- Two a cabinet, 6,000 a year: the side lining of a double-walled cabinet for flammable liquids, which also carries the shelves.
- Datum: cabinet front y = 0, underside z = 0, total height 1,650. All neighbours below meet it in one upright plane.
- Front: the jamb's web runs back to y = 42.
- Rear: the inner back's flange covers y = 418.8 to 430.8.
- Top: the inner roof's walls end at z = 1,620.
- Bottom: the sump's wall covers z = 40 to 95. Below it a floor rail, with its top at z = 40, must take the shelf load.
- Vent tube, 66 mm in diameter, at y = 230: z = 1,516 on the right side, z = 134 on the left.
- Two shelf standards are welded to the inner face. They bring 1,560 N down.

Every neighbour already brings a flange or a wall to this plane, so the lining needs no folds. It is a flat 1 mm DC01 sheet, 401.8 x 1,590 mm, laser-cut and powder coated after welding.

It runs from z = 30 to 1,620. The foot laps 10 mm down the floor rail, so the shelf load passes there and not through the sump's seam. Spread over the width, 1,560 N is only 3.9 MPa. The front edge laps 13 mm on the jamb, and the rear edge ends level with the inner back's flange.

Those heights are symmetrical about the cabinet's middle, and so are the two vents. One piece with a single 66.3 mm hole therefore serves both sides: turned over, its high hole becomes the low one.

CAD program (OpenSCAD, mm):

```openscad
// Inner side, as it stands on the right; z = 0 is the cabinet's mid-height, 825 above its underside.

$fn = 96;

DEPTH = 460;
HEIGHT = 1650;
SHEET = 1;
HEAVY = 1.2;
AIR = 39;  // between the skins, so that 38 is left at their laps
STOP = 13;
LIP = 12;
DOOR_T = AIR + 2 * SHEET;
Y_STOP = DOOR_T + 1;  // the stops stand back, so that a door can't bind at its hinge
Y_IN = DEPTH - HEAVY - AIR - SHEET;
Z_ROOF = HEIGHT - DOOR_T;
// front and top edge of the inner sides
Y_LINING = Y_STOP - STOP;
Z_LINING = Z_ROOF + LIP - SHEET;
PLAY = 0.3;
VENT_DROP = 134;
VENT_D = 66;

eps = 0.1;

module vent() {
    translate([-eps, DEPTH / 2, HEIGHT / 2 - VENT_DROP])
        rotate([0, 90, 0])
            cylinder(d = VENT_D + PLAY, h = SHEET + 2 * eps);
}

module side() {
    difference() {
        translate([0, Y_LINING, HEIGHT / 2 - Z_LINING])
            cube([SHEET, Y_IN + LIP - Y_LINING, 2 * Z_LINING - HEIGHT]);
        vent();
    }
}

side();
```
